The back of a small wooden ant robot: it ties the two side plates together and carries the batteries. It is also what people see first, so it should read as an ant from above. Datum: motor shaft for x (toward the tail), the body's centre plane for y, mm.

- Side plates: 2.5 thick, centred at y ±10.65. Each has tabs 10 long, 2.5 high, at x 9 and 83.
- Eye stalks, in the same planes as the plates, pass this level between x −18.3 and −12.2.
- Battery holder, 58 × 32, centred at x 72.5 on a pad 50 × 18. With cells it weighs 0.55 N.
- Links swing past on both sides: rockers between x 34 and 59, inner faces at y ±23.8, and legs between x −4 and 27, inner faces at y ±26.8.
- Fitted by a child, without glue.
- 20,000 a year.

A flat plate with four slots suits laser-cut plywood, 2.5 mm thick so that the tabs end flush with its top.

Each slot is 9.9 × 2.7 for a 10 × 2.5 tab. The grip comes from the length, which the laser controls. The width has play because plywood thickness varies. About 5 mm of wood remains outside the slots at the narrowest.

The outline makes the ant: a thorax 37 wide, a waist of 31.6 and an abdomen of 38, running 133 from nose to tail. The waist falls where the rockers swing and leaves them at least 6 mm on each side; the thorax leaves the legs 8 mm. The abdomen is wide enough to show on both sides of the 32 mm holder.

At the front, two notches 2.8 wide open toward the nose, so the deck drops straight down past the eye stalks. The small tips beside them are rounded to 0.6.

The part in FreeCAD (millimetres):

```python
"""Deck."""

import math
import FreeCAD as App
import Part
from FreeCAD import Vector

LEFT, RIGHT = -1, 1
SIDES = (LEFT, RIGHT)
PLY = 2.5  # basswood model plywood
SHEET_PLAY = 0.2  # in a slot, for the plywood's thickness
END_PLAY = 0.3
PRESS = 0.1  # interference of plywood tabs; the laser's kerf is set to hold the tabs within 0.05
GEARBOX_T = 18.8
STALK, STALK_RADII = (-29.5, 13.5), (11.6, 17.3)  # the eye stalk's bow in the side view: centre (x, height above the motor shaft) and radii
DECK_TABS, DECK_TAB_L = (9, 83), 10
PLATE_IN = GEARBOX_T / 2
PLATE_MID = PLATE_IN + PLY / 2
DECK_NOSE = -19.8
WAIST = 15.8
THORAX = [Vector(-18, 9.4, 0), Vector(-10.8, 16.3, 0), Vector(17.5, WAIST, 0)]
ABDOMEN = [Vector(54, WAIST, 0), Vector(100, 13.4, 0), Vector(110.5, 5.8, 0)]
ABDOMEN_FLARE = 19
DECK_TIP_R = 0.6  # beside the eye stalks


def polar(radius, angle):
    return Vector(radius * math.cos(math.radians(angle)), radius * math.sin(math.radians(angle)), 0)


def other_side(point):
    return Vector(point.x, -point.y, 0)


def tangent_arc(start, end, tangent):
    """Arc from start to end that leaves start along the unit vector tangent."""
    chord = end - start
    along = chord / chord.Length
    middle = start + (tangent + along) * (chord.Length / 2 / (1 + tangent.dot(along)))
    return Part.Arc(start, middle, end).toShape()


def end_tangent(edge):
    return edge.tangentAt(edge.LastParameter)


def slot(x, y, length, width):
    """Cutter through the deck, from x on and centred on y."""
    return Part.makeBox(length, width, 2 * PLY, Vector(x, y - width / 2, -PLY))


nose = Part.Arc(other_side(THORAX[0]), Vector(DECK_NOSE, 0, 0), THORAX[0]).toShape()
shoulder = tangent_arc(THORAX[0], THORAX[1], end_tangent(nose))
thorax = tangent_arc(THORAX[1], THORAX[2], end_tangent(shoulder))
waist = Part.makeLine(THORAX[2], ABDOMEN[0])
abdomen = tangent_arc(ABDOMEN[0], ABDOMEN[1], polar(1, ABDOMEN_FLARE))
taper = tangent_arc(ABDOMEN[1], ABDOMEN[2], end_tangent(abdomen))
tail = tangent_arc(ABDOMEN[2], other_side(ABDOMEN[2]), end_tangent(taper))
flank = [shoulder, thorax, waist, abdomen, taper]
mirrored = [edge.mirror(Vector(0, 0, 0), Vector(0, 1, 0)) for edge in reversed(flank)]
outline = Part.Wire([nose] + flank + [tail] + mirrored)

deck = Part.Face(outline).extrude(Vector(0, 0, PLY))
deck.translate(Vector(0, 0, -PLY / 2))

tab_l = DECK_TAB_L - PRESS
cutters = [slot(x - tab_l / 2, side * PLATE_MID, tab_l, PLY + SHEET_PLAY) for x in DECK_TABS for side in SIDES]
notch_end = STALK[0] + STALK_RADII[1] + END_PLAY
cutters += [slot(notch_end - 10, side * PLATE_MID, 10, PLY + END_PLAY) for side in SIDES]  # notches for the eye stalks
deck = deck.cut(cutters)

# upright edges where the notches' outer walls meet the shoulders
notch_out = PLATE_MID + (PLY + END_PLAY) / 2
tips = [
    e for e in deck.Edges
    if abs(e.CenterOfMass.z) < 0.01
    and abs(abs(e.CenterOfMass.y) - notch_out) < 0.01
    and e.CenterOfMass.x < notch_end - 1
]
deck = deck.makeFillet(DECK_TIP_R, tips)

result = deck
Part.show(result)
```
